When a driverless vehicle is dead, someone opens its rear door to plug in a charger or free the brakes. Both devices need a mount just inside that door.

- It stands on a flat 2 mm steel sheet. The door opening is 652 wide and runs from 12 to 134 above the sheet. The mount's middle is 150 from the door's, between the door's camera and its latch, which reach deeper. There the closed door reaches 14 in from the wall's inner face.
- The devices must face the door, with their bodies on the far side of the mount. They have room from 50 inward of the wall, up to 96 high.
- Charging socket: foot 80 wide and 50 high, front 48 × 28 to be left free, two M4 screws at opposite corners, ±35 and ±13 from its centre.
- Release switch: foot 100 wide and 50 high, front 68 × 36 free, M4 at ±45 and ±13. Held the other way, it lets the lifting deck sink, so the hand on it must stay under the fixed roof, which reaches 95 inward of the wall's inner face.
- Pulling the plug takes up to 100 N.
- 60 a year.

I use an angle, folded once from 4 mm S235: a foot to weld to the sheet and an upright with two windows, through which socket and switch look at the door. The screws go into M4 threads in the upright, so 4 mm is there for the thread as much as for stiffness.

The foot points toward the door, which leaves the space behind the upright to the devices. It is 36 deep overall and ends level with the closed door's folds, which lie higher than its 4 mm.

Both devices sit side by side, centred 60 above the sheet. Their feet then span 35 to 85, inside the door opening and under the 96 limit. The upright is 88 high and 200 wide.

A 100 N pull at 60 gives 6 N m at the bend; over 200 × 4² / 6 that is 11 MPa, and the thin sheet under it will give first.

CAD program (CadQuery, mm):

```python
"""Service bracket. Charge socket and release switch are screwed to the face y = 0, and look through it at the rear door. A hand on them stays under the fixed roof.

z = 0 is the top of the sheet and +y points to the door; y = 0 lies 50 inward of the wall's inner face.
"""

import cadquery as cq

SERVICE_BRACKET = (200, 36, 88)
SERVICE_T = 4
SERVICE_RISE = 60
SERVICE_WINDOWS = {"Charge socket": (28, 48), "Release switch": (36, 68)}
UNIT_FOOT = 10

UNITS = {
    "Release switch": ((50, 100, 45), (0, 45)),
    "Charge socket": ((50, 80, 45), (0, -50)),
}


def unit_feet(name):
    """Two screws, in opposite corners of the feet."""
    w, l, _ = UNITS[name][0]
    return [(s * (w / 2 - 12), s * (l - UNIT_FOOT) / 2) for s in (-1, 1)]


SERVICE_HOLES = [(UNITS[n][1][0] + x, UNITS[n][1][1] + y) for n in SERVICE_WINDOWS for x, y in unit_feet(n)]

SERVICE_FACE = cq.Plane(origin=(0, 0, SERVICE_RISE), xDir=(0, 0, 1), normal=(0, -1, 0))

(width, foot, height), t, r = SERVICE_BRACKET, SERVICE_T, SERVICE_T + 1
bracket = (
    cq.Workplane("YZ")
    .moveTo(foot, 0)
    .lineTo(t + r, 0)
    .tangentArcPoint((0, t + r), relative=False)
    .lineTo(0, height)
    .lineTo(t, height)
    .lineTo(t, t + r)
    .tangentArcPoint((t + r, t), relative=False)
    .lineTo(foot, t)
    .close()
    .extrude(width / 2, both=True)
)
for name, window in SERVICE_WINDOWS.items():
    bracket = bracket.cut(
        cq.Workplane(SERVICE_FACE).center(*UNITS[name][1]).rect(*window).extrude(-t).edges("|Y").fillet(4)
    )
bracket = bracket.cut(cq.Workplane(SERVICE_FACE).pushPoints(SERVICE_HOLES).circle(4 / 2).extrude(-t))

result = bracket
```
